A shaft that swings 90° either way needs a target that tells two inductive switches when it has gone about 2° too far. The shaft is 16 mm across, with a flat 7.2 mm from its axis; the target sits against a shoulder there and is clamped endwise by the next part, 4 mm further on. At mid-travel the target points 90° from the flat's direction, anticlockwise as seen from the side away from the shoulder. The switches sense any metal within 1.5 mm, and have 5 mm sensing faces at 16.1 mm radius, 101° either side of that pointing direction, in a fixed bore of 16.75 mm radius. Speed is 1°/s, in vacuum. Eight are needed a year.

The target must be near a switch only at the ends of travel, so it is a small disc with one lobe. The lobe reaches 15.5 mm, which leaves 0.6 mm to the switch faces, and 0.5 mm at its rounded corners. The disc's 11 mm radius stays 5 mm away and doesn't trip them.

The lobe is 5 mm wide, like the sensing face. Its edge then runs asin(2.5 / 15.5) = 9° ahead of its middle, and reaches the middle of a switch at 101 − 9 = 92°.

A D-shaped hole sets the angle, so that nobody has to adjust it. At 0.1 mm larger than the shaft all round, it would be too loose: the cam could turn acos(7.2 / 8) − acos(7.4 / 8) = 3.5° either way, so a switch might trip anywhere from 88.5° to 95.5°. The hole is therefore only 0.02 mm larger all round, which leaves acos(7.2 / 8) − acos(7.24 / 8) = 0.7°, and a switch trips between 91.3° and 92.7°.

So close a hole needs a close flat: a higher one could keep the cam off the shaft, and a lower one adds play. The shaft's designer is asked to hold the flat between 7.18 and 7.2 mm from the axis. At 7.18 mm the cam can turn 1° either way, and a switch still trips between 91° and 93°.

The cam also goes onto the shaft upside down, and then trips both switches at 79 − 9 = 70°. A dimple 2 mm wide therefore marks the face away from the shoulder, and must be in sight before the next part goes on. It lies out on the lobe, clear of the clamped ring round the shaft. The wall round the hole is 3 mm, which is ample as the cam carries only the endwise clamping.

Wire erosion gives outline and hole in one clamping from 4 mm plate, with a small hole drilled first to thread the wire for the D, and the dimple drilled from the same side, which then stays up; a laser, good to about 0.1 mm, is too coarse for the hole. Stainless 430 is magnetic, which inductive switches sense well, and it needs no coating that could flake.

The model, in build123d:

```python
"""Limit cam."""

from build123d import *

def outline(*points):
    """A flat outline from corners (x, y) or (x, y, radius)."""
    face = Face(Wire.make_polygon([p[:2] for p in points]))
    for x, y, radius in (p for p in points if len(p) > 2):
        face = face.fillet_2d(radius, [face.vertices().sort_by_distance((x, y, 0))[0]])
    return face if face.normal_at().Z > 0 else -face


CAM_T = 4
CAM_R = 11
CAM_LOBE = (15.5, 5)
SHAFT_END_D = 16
SHAFT_FLAT = 7.2  # clocks the limit cam
SHAFT_PLAY = 0.02  # all round; more would let the cam turn too far
MARK = (13.5, 2, 0.6)  # dimple on the face away from the shoulder: distance from the axis, width and depth

reach, width = CAM_LOBE
with BuildPart() as part:
    with BuildSketch():
        Circle(CAM_R)
        add(outline((-width / 2, 0), (width / 2, 0), (width / 2, reach, 1), (-width / 2, reach, 1)))
        with BuildSketch(mode=Mode.SUBTRACT):
            Circle(SHAFT_END_D / 2 + SHAFT_PLAY)
            split(bisect_by=Plane.YZ.offset(SHAFT_FLAT + SHAFT_PLAY), keep=Keep.BOTTOM)
    extrude(amount=CAM_T)
    with Locations((0, MARK[0], CAM_T)):
        Cone(0, MARK[1] / 2, MARK[2], align=(Align.CENTER, Align.CENTER, Align.MAX), mode=Mode.SUBTRACT)

result = part.part
```
